If control fails, this piece stops a robot's shoulder at both ends of its swing. It sits on the flat iron cheek of the turret, below the shoulder axis. Measure u across and v down from that axis, in a frame turned so that the two stops are symmetrical.

The cheek is 29 mm thick from u = -68 to 46 and v = 81 to 132. The swinging arm's hub sweeps a radius of 91 mm. At each end of travel a flat lug on the arm arrives 69 mm from the axis, sloping 18.5° down and outward. It strikes 96 mm along that slope, and spans 6 to 47 mm out from the cheek. A rubber buffer, 40 × 34 × 15 mm, has to lie square between lug and stop.

Drive torque peaks at 1,000 N m, and the arm swings at up to 170°/s. A small cable bracket with two M4 screws, 17.6 mm apart on a line that falls 26.5° toward +u, also needs a home on the outer face, near u = 18, v = 116. 300 a year.

At 96 mm the peak torque pushes with 1,000 / 0.096 = 10.4 kN, so I want a solid piece with no welds. A 40 × 30 mm bar of S355 is sawn to 170 mm and milled.

Its upper face lies 102 mm from the axis, 11 mm clear of the hub. Both ends are milled to 18.5°, 84 mm from the axis, so that with 15 mm of rubber the lug lands flat. The 40 mm depth backs the full width of the buffers.

The ends overhang the thick part of the cheek, so the fixings sit inboard. Two Ø12 dowels, 62 mm apart, take the blow, and two M12 screws clamp. Without any friction the nearer dowel carries about 15 kN, or 135 MPa in shear. That is the drive's push alone. I put the outstretched, loaded arm at roughly 20 kg m², so at 170°/s it brings another 88 J. If the rubber gives 7.5 mm, it takes both at a mean of 22 kN and a peak near 44 kN. The nearer dowel then carries some 65 kN, or 575 MPa, which is too much for soft pins. The dowels must be hardened ones, and the stop must be tried at full speed, reach and load before release. The dowel holes are blind, reamed 21 mm deep from the cheek side. Two tapped M4 holes take the cable bracket.

The part in CadQuery (millimetres):

```python
"""Stop bar. The origin lies on the shoulder axis, in the turned frame: y is the brief's u, and z points up, so z = -v.
The cheek's face is at x = -30, and -x points out from it."""

import cadquery as cq

SHOULDER_Y, SHOULDER_Z = -160, 430
J2_RANGE = (-80, 133)
J2_OVERRUN = 2
PITCH = {4: 0.7}
CLEAR = {12: 13.5}
CHEEK_FAR = -30
SHOULDER_BUFFER = (40, 34, 15)
ARM_LUG = 69
STOP_X = -70
BAR_L, BAR_R, BAR_SCREWS, BAR_DOWELS = 170, (102, 132), [(-16, -118), (-52, -119)], [(28, -117), (-34, -117)]
SHOULDER_STOPS = [(90 + J2_RANGE[0] - J2_OVERRUN, -1), (90 + J2_RANGE[1] + J2_OVERRUN, 1)]  # the swinging arm's angle from the robot's own +y, before the frame is turned, and the flank that meets
BAR_TURN = (SHOULDER_STOPS[0][0] + SHOULDER_STOPS[1][0]) / 2 - 90
BAR = cq.Location((0, SHOULDER_Y, SHOULDER_Z), (1, 0, 0), BAR_TURN)
BRACKET_HOLES = 17.6
BRACKET_REACH = 14.25


def blind_hole(level, way, d, depth, core, deep):
    """A hole along x from that level, with the drill's diameter, full depth and tip."""
    return (
        cq.Workplane("XY")
        .polyline([
            (level, 0),
            (level, d / 2),
            (level + way * depth, d / 2),
            (level + way * depth, core / 2),
            (level + way * deep, core / 2),
            (level + way * (deep + 0.3 * core), 0),
        ])
        .close()
        .revolve(360, (0, 0, 0), (1, 0, 0))
    )


LOOP_BRACKET = (-92, 348)
BRACKET_SCREWS = [
    (BAR.inverse * cq.Location((STOP_X, LOOP_BRACKET[0] + s * BRACKET_HOLES / 2, LOOP_BRACKET[1] - BRACKET_REACH))).toTuple()[0][1:]
    for s in (-1, 1)
]
BAR_STOPS = [(angle - BAR_TURN, side) for angle, side in SHOULDER_STOPS]
BAR_T = CHEEK_FAR - STOP_X

bar = (
    cq.Workplane("YZ", origin=(STOP_X, 0, 0))
    .center(0, -sum(BAR_R) / 2)
    .rect(BAR_L, BAR_R[1] - BAR_R[0])
    .extrude(BAR_T)
)

# screws
screws = (
    cq.Workplane("YZ", origin=(STOP_X - 1, 0, 0))
    .pushPoints(BAR_SCREWS)
    .circle(CLEAR[12] / 2)
    .extrude(BAR_T + 2)
)
bar = bar.cut(screws)

# dowels, reamed
dowel = blind_hole(CHEEK_FAR, -1, 12, 21, 12 - 0.2, 21 + 1)
for y, z in BAR_DOWELS:
    bar = bar.cut(dowel.translate((0, y, z)))

# loop bracket screws, tapped
tapped = blind_hole(STOP_X, 1, 4, 8, round(4 - PITCH[4] + 0.01, 1), 8 + 2 * PITCH[4])
for y, z in BRACKET_SCREWS:
    bar = bar.cut(tapped.translate((0, y, z)))

# buffer seats
for angle, side in BAR_STOPS:
    slope = (angle + 90) % 180 - 90
    seat = (
        cq.Workplane("XY")
        .box(BAR_T, 125 - 62, 15, centered=(True, True, False))
        .translate(((STOP_X + CHEEK_FAR) / 2, -side * (62 + 125) / 2, -ARM_LUG - SHOULDER_BUFFER[2]))
        .rotate((0, 0, 0), (1, 0, 0), slope)
    )
    bar = bar.cut(seat)

result = bar
```
